A drive wheel's fixed planet carrier has to hand its reaction to a stub axle beside it. This piece joins them: up to 2,765 N·m, both ways, without turning. The carrier must still be able to shift slightly.

Both mates have the same broached spline: 24 teeth, module 2.5, 20°, bore Ø55.5, tooth bottoms at Ø60, where the gaps are 3.902 mm wide. From the stub axle's end of the piece, the stub's spline covers 0 to 36 mm and the carrier's 36 to 53 mm. A DIN 471 circlip for 60 mm, 2 mm thick, lies against the carrier at 53 mm. At 58 mm a bronze thrust flange, Ø43, rubs on the end face. A Ø30 shaft turns at 1,500 rpm through the middle.

The stub axle is slid on blind, after the wheel is closed. Grease all round. 200 a year.

Since both mates share one spline, the teeth run the whole 58 mm and one hobbing pass cuts them from bar. The stub axle can then go on at any tooth, which helps when nobody can see it. The teeth are topped to Ø59.8 and have 0.05 mm of flank play: enough for the carrier to settle, little enough to limit the knock when the drive reverses.

The bore is Ø34, which clears the shaft by 2 mm all round and leaves the thrust flange a ring of end face to run on. At the tooth roots, Ø53.75, the peak torque gives about 108 MPa in shear. Quenched and tempered 42CrMo4 takes that easily, and with no sliding under speed the teeth need no case.

The circlip's groove is Ø57 and 2.15 mm wide. It stays above the tooth roots, so it doesn't weaken the tube's core. Chamfers of 1 mm lead both ends in.

The part in CadQuery (millimetres):

```python
"""Torque tube. Clipped into the fixed carrier; the stub axle slides onto it at any tooth."""

import math
import cadquery as cq

EDGE = 1
PRESSURE_ANGLE, BACKLASH = 20, 0.05  # each gear's teeth are thinner by this share of the module
SPLINE_D = 60
MODULE = 2.5
SUN2_TEETH = 24
SPLINE_PLAY = 0.1
CLIP_GROOVE_D = 57
CLIP_GROOVE_W = 2.15
CARRIER2_H, SPLINE2_L = 22, 17
TUBE_L, TUBE_PLAY, TUBE_TURN = 58, 0.05, 180 / SUN2_TEETH  # the torque tube, the play between its flanks, and where its first tooth stands
TUBE_OUT, TUBE_IN = SPLINE_D - 2 * SPLINE_PLAY, 34
TUBE_GROOVE = (CLIP_GROOVE_D, TUBE_L - CARRIER2_H + SPLINE2_L, CLIP_GROOVE_W)  # diameter, start, width
TUBE_THIN = BACKLASH * MODULE - SPLINE_PLAY + TUBE_PLAY


def polar(r, angle):
    return r * math.cos(math.radians(angle)), r * math.sin(math.radians(angle))


def angles(count, start=0):
    return [start + 360 * k / count for k in range(count)]


def flank(module, teeth, thin, low, high, angle=PRESSURE_ANGLE):
    """(radius, half the tooth's angle) from a root below the base circle, then along an involute flank."""
    alpha = math.radians(angle)
    pitch_r = module * teeth / 2
    base = pitch_r * math.cos(alpha)
    half = (math.pi * module / 2 - thin) / (2 * pitch_r) + math.tan(alpha) - alpha
    radii = [base + (high - base) * (k / 4) ** 1.5 for k in range(5)]
    points = [(r, math.degrees(half - math.tan(math.acos(base / r)) + math.acos(base / r))) for r in radii]
    return [(low, points[0][1])] + points


def toothed(teeth, points):
    """A gear's outline from one flank, with a tooth on +X."""
    (root, foot), (tip, land) = points[0], points[-1]
    outline = cq.Workplane("XY").moveTo(*polar(root, -foot))
    for a in angles(teeth):
        rise = [polar(r, a - half) for r, half in points]
        fall = [polar(r, a + half) for r, half in reversed(points)]
        outline = (
            outline.lineTo(*rise[1])
            .spline(rise[2:], includeCurrent=True)
            .threePointArc(polar(tip, a), fall[0])
            .spline(fall[1:-1], includeCurrent=True)
            .lineTo(*fall[-1])
            .threePointArc(polar(root, a + 180 / teeth), polar(root, a + 360 / teeth - foot))
        )
    return outline.close()


def spur(module, teeth, thin):
    """An external gear, its teeth drawn on past the blank's rim."""
    r = module * teeth / 2
    return toothed(teeth, flank(module, teeth, thin, r - 1.25 * module, r + module + 0.2))


def clip_groove(groove):
    d, z, width = groove
    return cq.Workplane("XY", origin=(0, 0, z)).circle(d / 2 + 5).circle(d / 2).extrude(width)


teeth = spur(MODULE, SUN2_TEETH, TUBE_THIN).extrude(TUBE_L).rotate((0, 0, 0), (0, 0, 1), TUBE_TURN)

tube = (
    cq.Workplane("XY")
    .circle(TUBE_OUT / 2)
    .circle(TUBE_IN / 2)
    .extrude(TUBE_L)
    .faces("|Z")
    .edges()
    .chamfer(EDGE)
    .cut(clip_groove(TUBE_GROOVE))
    .intersect(teeth)
)

result = tube
```
